A toy's knife switch turns on this pin, whose head is also the contact for an AA cell's plus pole and passes 0.7 A to the blade. From the head outward it goes through the 0.5 mm blade, 2.83 mm of PP wall and a 0.5 mm flat washer, all with 3.2 mm holes, then a wave washer that must stay at 0.7 mm high to press with its 16 N, and last a retaining washer of 2.2 mm bore, 5 mm outside and 0.3 mm thick. The blade's friction must not depend on how hard the assembler closes the joint, the cell presses on the head with up to 6 N, and the year's quantity is 20,000.

A plain rivet would squeeze the wave washer by as much as the riveter happened to press. This one has a shoulder. Its 3 mm shank is 0.5 + 2.83 + 0.5 + 0.7 = 4.53 mm long, and the retaining washer seats on its end, so the wave washer stays at 0.7 mm.

Beyond the shoulder a 2.1 mm tail passes through the retaining washer and is rolled over to 3.2 mm. A 1.5 mm bore right through leaves the tail a wall of 0.3 mm, thin enough to roll. The tail carries the washer's 16 N on 1.7 mm², only 9 MPa.

The head is 4.5 mm across and 0.5 mm high. It covers the blade's hole, and its edge is rounded to 0.4 mm.

C260 brass conducts well and is ductile enough both for cold heading, which forms head, shank and tail from wire with little waste, and for the rolling.

The model, in CadQuery:

```python
"""Pivot eyelet."""

from math import radians, tan
import cadquery as cq

DRAFT = 0.6
LEAN = tan(radians(DRAFT))
TRAY_L = 61
WALL = 1.2
END_WALL = 1.8
CELL_R = 7.3
CELL_Z = WALL + CELL_R
END_IN, END_OUT = TRAY_L / 2 - END_WALL + CELL_R * LEAN, TRAY_L / 2 - CELL_Z * LEAN  # an end wall's faces at the contacts
EYELET_D = 3
EYELET_HEAD_D = 4.5
EYELET_HEAD_H = 0.5
WAVE_SET = 0.7
WASHER_T = 0.5
RETAINER_T = 0.3
PIVOT_BORE, PIVOT_TAIL_D, ROLL_D, ROLL_H, PIVOT_HEAD_R = 1.5, 2.1, 3.2, 0.4, 0.4
WIRE = 0.6
KNIFE_T = 0.5
KNIFE_CLEAR = 0.1
PIVOT_PAD = WIRE + EYELET_HEAD_H + KNIFE_CLEAR
PIVOT_SHANK = KNIFE_T + PIVOT_PAD + END_OUT - END_IN + WASHER_T + WAVE_SET  # from the head to the shoulder

# A hollow shoulder rivet: its head stands on z = 0, and its tail ends in a roll.
rivet = (
    cq.Workplane("XY")
    .circle(EYELET_HEAD_D / 2)
    .extrude(EYELET_HEAD_H)
    .faces("<Z")
    .workplane()
    .circle(EYELET_D / 2)
    .extrude(PIVOT_SHANK)
    .faces("<Z")
    .workplane()
    .circle(PIVOT_TAIL_D / 2)
    .extrude(RETAINER_T)
    .faces("<Z")
    .workplane()
    .circle(ROLL_D / 2)
    .extrude(ROLL_H)
    .faces("<Z")
    .workplane()
    .hole(PIVOT_BORE)
)
rivet = rivet.faces(">Z").edges().fillet(PIVOT_HEAD_R)
rivet = rivet.faces("<Z").edges().fillet(0.3)

result = rivet
```
